- One of the two middle conductors of a busway tee: 1,000 A continuous, 30 kA for 1 s, in a 35 °C room, at most 70 K rise.
- Datum: tee centre; x along the run, y from the middle of the four conductors.
- Out to x = ±196 it lies in a clamped stack, centred on y = 3. Conductors there are at 6 mm pitch with 1.5 mm of insulation between them. Film is wound tightly round it.
- From x = ±256 outward, spacers and seals hold it parallel to the run, centred on y = 12.
- Tips at x = ±400. Each end laps 56 mm on the next section's 80 x 4.5 mm bar, clamped by a bolt in a tube that needs a 25 mm hole, at x = ±372.
- An 80 mm wide branch conductor is joined to the upper edge at x = 0.
- Press limit 100 tonnes. 1,000 a year.

The stack's pitch less its insulation leaves 4.5 mm, and the lap sets 80 mm. That is 360 mm², or 2.8 A/mm². Copper keeps the loss to about 60 W a metre; aluminium would make 1.6 times that in the same room. A second at 30 kA warms the copper by about 49 K if it starts at the full 105 °C.

The bar is sawn from flat stock, then offset, pierced and coined in a press tool. Each offset moves it 9 mm sideways between x = 200 and 240, clear of both the film and the spacers, with 8 mm bends on the middle line. The long edges are rounded 0.8 so they don't cut the film.

Both faces of each contact end carry 316 coined dimples, 2 mm across at 4 mm pitch. At about 800 MPa that is 80 tonnes an end, so I strike one end at a time. A 0.8 mm bevel at the tip leads the bar into the joint. The whole bar is tinned.

CAD program (build123d, mm):

```python
"""Inner main bar."""

from functools import cache
from build123d import *

SIDES = (-1, 1)
MAIN_ARM = 400  # centre to the bars' tips
OVERHANG = 28  # of the bars beyond the side plates
BAR_WIDTH = 80
BAR_THICK = 4.5  # 2.8 A/mm2
BAR_EDGE = 0.8
CONTACT_PITCH = 24
CONTACT_LENGTH = 80
JOINT_HOLE = 25  # for an M16 bolt in its insulating tube
HOLE_BACK = OVERHANG  # from the tip: the bolt stands where the side plates butt
HOLE_BEVEL = 0.5
TIP_BEVEL = 0.8  # leads the bar into the joint
DIMPLES = 19  # each way
DIMPLE_PITCH = 4
DIMPLE_D = 2
DIMPLE_DEPTH = 0.5  # coined
OFFSET_FROM = 200  # back from the tip, where the bars leave the stack
OFFSET_TO = 160  # and where they have spread
OFFSET_RADIUS = 8
INNER = 0.5
WRAP = 0.5  # two layers of polyester film in the stack, shrink sleeve over the offsets
PATCH = 0.5
STACK_PITCH = BAR_THICK + 2 * WRAP + PATCH
ON_FLOOR = (Align.CENTER, Align.CENTER, Align.MIN)


def dimple_places():
    """On a contact face, from the bar's tip."""
    grid = [(k - DIMPLES // 2) * DIMPLE_PITCH for k in range(DIMPLES)]
    places = [Vector(x - CONTACT_LENGTH / 2, z) for x in grid for z in grid]
    return [(p.X, p.Y) for p in places if (p - Vector(-HOLE_BACK, 0)).length > JOINT_HOLE / 2 + DIMPLE_D]


def end_bevels(x, y, size):
    """What 45 degree bevels take off both faces of a bar that ends at x, y."""
    with BuildSketch(mode=Mode.PRIVATE) as waste:
        with Locations(*[(x, y + way * BAR_THICK / 2) for way in SIDES]):
            RegularPolygon(size, 4)
    return waste.sketch


@cache
def contact_end():
    """The bare end of a bar, tip at x = 0: a lead-in, the joint bolt's hole, and dimples in both faces."""
    with BuildPart(mode=Mode.PRIVATE) as end:
        extrude(Plane.YZ * bar_section(), -CONTACT_LENGTH)
        extrude(end_bevels(0, 0, TIP_BEVEL), BAR_WIDTH, both=True, mode=Mode.SUBTRACT)
        with Locations(Plane.XZ):
            with Locations((-HOLE_BACK, 0)):
                Hole(JOINT_HOLE / 2)
        chamfer(end.edges(Select.LAST).filter_by(GeomType.CIRCLE), HOLE_BEVEL)
        with Locations(*[Plane((0, way * BAR_THICK / 2, 0), (1, 0, 0), (0, -way, 0)) for way in SIDES]):
            with Locations(*dimple_places()):
                Cone(DIMPLE_D / 2, 0, DIMPLE_DEPTH, align=ON_FLOOR, mode=Mode.SUBTRACT)
    return end.part


def arm_corners(arm, place):
    """A bar's middle line from the stack to its contact end."""
    return [(arm - OFFSET_FROM, place * STACK_PITCH), (arm - OFFSET_TO, place * CONTACT_PITCH),
            (arm - CONTACT_LENGTH, place * CONTACT_PITCH)]


def bar_section(film=0):
    """The bar's section with so much film round it."""
    with BuildSketch(mode=Mode.PRIVATE) as section:
        RectangleRounded(BAR_THICK + 2 * film, BAR_WIDTH + 2 * film, BAR_EDGE + film)
    return section.sketch


def offset_run(corners, section):
    """A section carried along a bar's middle line."""
    with BuildPart(mode=Mode.PRIVATE) as run:
        with BuildLine() as middle:
            FilletPolyline(*corners, radius=OFFSET_RADIUS)
        sweep(Plane(corners[0], (0, 1, 0), (1, 0, 0)) * section, middle.wire())
    return run.part


place = INNER

half = arm_corners(MAIN_ARM, place)
with BuildPart() as bar:
    add(offset_run([*[(-x, y) for x, y in reversed(half)], *half], bar_section()))
    with Locations(*[Rot(0, turn, 0) * Pos(MAIN_ARM, place * CONTACT_PITCH) for turn in (0, 180)]):
        add(contact_end())

result = bar.part
```
